A balanced instrument arm carries a drum at its tail, and the drum's open front end needs a fixed weight that also closes it. Taking the drum's front face as datum, the arm balances with 3.2 to 3.6 kg whose centre lies no more than 20 mm in front of it. The drum is 116 mm in diameter; its mouth has an M70 x 1.5 thread, 12 mm deep, and a bearing starts 20 mm behind the face. The weight is fitted last, from outside, and must come off again for service. It is in plain view, wiped daily with disinfectant. Yearly need: 50.

The centre of mass has to stay close to the drum, so the material must be dense. In aluminium the same mass would stand about 115 mm out. Stainless 303 needs 36 mm, turns well and can stay bare under disinfectant.

The disc is 115.5 mm across, a shade under the drum, so the edges line up without a proud step. With its spigot it holds about 421 cm³, or 3.4 kg, centred some 15 mm in front of the face.

A threaded spigot, M70 x 1.5 and 12 mm long, screws into the drum's mouth and stops 8 mm short of the bearing. A relief groove behind the thread lets the disc seat flat. A smooth disc gives no hold, so a 5 mm hole in the rim takes a hook spanner. The front edge is rounded to 4 mm.

CAD program (CadQuery, mm):

```python
"""Front weight. z runs along the drum's axis, into the drum; the drum's front face lies at z = -50."""

import cadquery as cq

EDGE = 0.5
LEAD_IN = 1
RELIEF = {1: 2, 1.25: 2, 1.5: 3.15, 1.75: 3.15}            # width of a thread's relief groove, by pitch
DRUM_FRONT = -50
DRUM_CAP_D = 115.5
FRONT_WEIGHT_T, FRONT_THREAD, FRONT_THREAD_L, SPANNER_HOLE = 36, 70, 12, (-60, -64)   # the hook spanner's hole: z and angle


def male_relief(d, pitch, shoulder, way):
    """Corners of the groove between a male thread and its shoulder; way leads from the shoulder to the thread."""
    root, end = round(d - 1.5 * pitch - 0.1, 1), shoulder + way * RELIEF[pitch]
    return [(root / 2, shoulder), (root / 2, end), (d / 2, end)]


FRONT_FLOOR = DRUM_FRONT + FRONT_THREAD_L

face = DRUM_FRONT - FRONT_WEIGHT_T
cap_r, thread_r = DRUM_CAP_D / 2, FRONT_THREAD / 2
weight = (
    cq.Workplane("XZ")
    .moveTo(0, face)
    .lineTo(cap_r - 4, face)
    .tangentArcPoint((cap_r, face + 4), relative=False)
    .lineTo(cap_r, DRUM_FRONT - EDGE)
    .lineTo(cap_r - EDGE, DRUM_FRONT)
    .polyline(male_relief(FRONT_THREAD, 1.5, DRUM_FRONT, 1), includeCurrent=True)
    .lineTo(thread_r, FRONT_FLOOR - LEAD_IN)
    .lineTo(thread_r - LEAD_IN, FRONT_FLOOR)
    .lineTo(0, FRONT_FLOOR)
    .close()
    .revolve(360, (0, 0), (0, 1))
)

# the spanner's hole, with its drill point
hole_z, hole_angle = SPANNER_HOLE
hole_d, hole_depth = 5, 6
drill = (
    cq.Workplane("XZ", origin=(cap_r, 0, hole_z))
    .polyline([(0, 0), (0, hole_d / 2), (-hole_depth, hole_d / 2), (-hole_depth - 0.3 * hole_d, 0)])
    .close()
    .revolve(360, (0, 0), (1, 0))
    .rotate((0, 0, 0), (0, 0, 1), hole_angle)
)

result = weight.cut(drill)
```
